- Holds the gear motor of a small belt drive on the side of an aluminium beam, and lets the belt be tightened. 150 are needed a year.
- Datum: the motor's shaft axis, which is vertical, and its upper face.
- Motor: 12 mm across the vehicle, 10 mm along it, hanging below the datum. Its face has a 4 mm boss and two M1.6 threads, 1.5 mm deep, 9 mm apart across. The screws on hand are 3 mm long.
- Pulley: on the shaft, from 4.5 mm up. The belt runs forward from it, 7.25 mm up, and pulls with up to 10 N.
- Beam: flat vertical face 18.5 mm to the left, with M3 threads 8 and 18 mm ahead, 6 mm down.
- Adjustment: 1.5 mm forward to slip the belt on, up to 1 mm back to tighten it.
- Room: the housing's wall is 7 mm behind the axis.
- Surroundings: dew.

An angle from 1.5 mm stainless 304 sheet, laser-cut and bent once, needs no tooling and no coating against dew. The sheet takes half of each 3 mm motor screw and leaves 1.5 mm for the motor's thread, which is all the thread there is.

The upper flange lies on the motor's face. It is 12 mm wide, which leaves 1 mm to the housing for drawing the motor back. A 4.3 mm hole clears the boss, and two 1.8 mm holes take the screws.

The other flange lies against the beam, 30 mm long and 8 mm high, and reaches forward to both threads. Its holes are slots, 3.4 mm wide with 3 mm between centres, so the motor can move 1.5 mm forward and use the free 1 mm behind.

The belt pulls 17.75 mm out from this flange's mid-thickness and bends it with 178 N mm. Beside a slot 4.6 x 1.5 mm remain, so the stress is 178 x 6/(4.6 x 1.5²), about 100 MPa, or half of this steel's yield strength. The inside bend radius is 1.5 mm, one thickness.

CAD program (build123d, mm):

```python
"""Motor bracket."""

from build123d import *

M3_CLEAR = 3.4
SHEET = 1.5
BEND_R = 1.5
CORNER_R = 2
BOSS_WAY = 4.3
MOTOR_PITCH = 9
MOTOR_HOLE = 1.8
STAGE_T = 12
BELT_Y = 24.5
PULLEY_X = 84
SLIDE_MOTOR_Z, BRACKET_W, BRACKET_END, BRACKET_FRONT, BRACKET_H, BRACKET_Z, TAKE_UP = 72.5, 12, 32, 60, 8, 66.5, 3
BRACKET_HOLES = [(x, BRACKET_Z) for x in (66, 76)]


def rounded(corners):
    """A face through corners (x, y) or (x, y, radius)."""
    with BuildSketch(mode=Mode.PRIVATE) as face:
        with BuildLine():
            Polyline([c[:2] for c in corners], close=True)
        make_face()
        for x, y, r in (c for c in corners if len(c) == 3):
            fillet(face.vertices().sort_by_distance((x, y, 0))[0], r)
    return face.sketch


HEEL_Z = BRACKET_Z - BRACKET_H / 2


def motor_holes(x, y):
    return [(x + i * MOTOR_PITCH / 2, y) for i in (-1, 1)]


BRACKET_Y = STAGE_T / 2 - BELT_Y
BRACKET_HOLES_MOTOR = [(y, x) for x, y in motor_holes(0, 0)]
with BuildSketch() as BRACKET_LEG:  # its slots take up the belt
    add(rounded([(BRACKET_FRONT, HEEL_Z, CORNER_R), (PULLEY_X + BRACKET_W / 2, HEEL_Z, CORNER_R), (PULLEY_X + BRACKET_W / 2, HEEL_Z + BRACKET_H), (BRACKET_FRONT, HEEL_Z + BRACKET_H, CORNER_R)]))
    with Locations(*BRACKET_HOLES):
        SlotCenterToCenter(TAKE_UP, M3_CLEAR, mode=Mode.SUBTRACT)

reach, drop = BRACKET_END - BELT_Y, HEEL_Z + BRACKET_H - SLIDE_MOTOR_Z
with BuildPart() as bracket:
    with BuildSketch(Plane.YZ):
        add(rounded([(BRACKET_Y, drop), (BRACKET_Y + SHEET, drop), (BRACKET_Y + SHEET, 0, BEND_R), (reach, 0), (reach, SHEET), (BRACKET_Y, SHEET, BEND_R + SHEET)]))
    extrude(amount=BRACKET_W / 2, both=True)
    with BuildSketch(Plane.XZ.offset(-BRACKET_Y)), Locations((-PULLEY_X, -SLIDE_MOTOR_Z)):
        add(BRACKET_LEG.sketch)
    extrude(amount=-SHEET)
    Hole(BOSS_WAY / 2)
    with Locations(*BRACKET_HOLES_MOTOR):
        Hole(MOTOR_HOLE / 2)

result = bracket.part
```
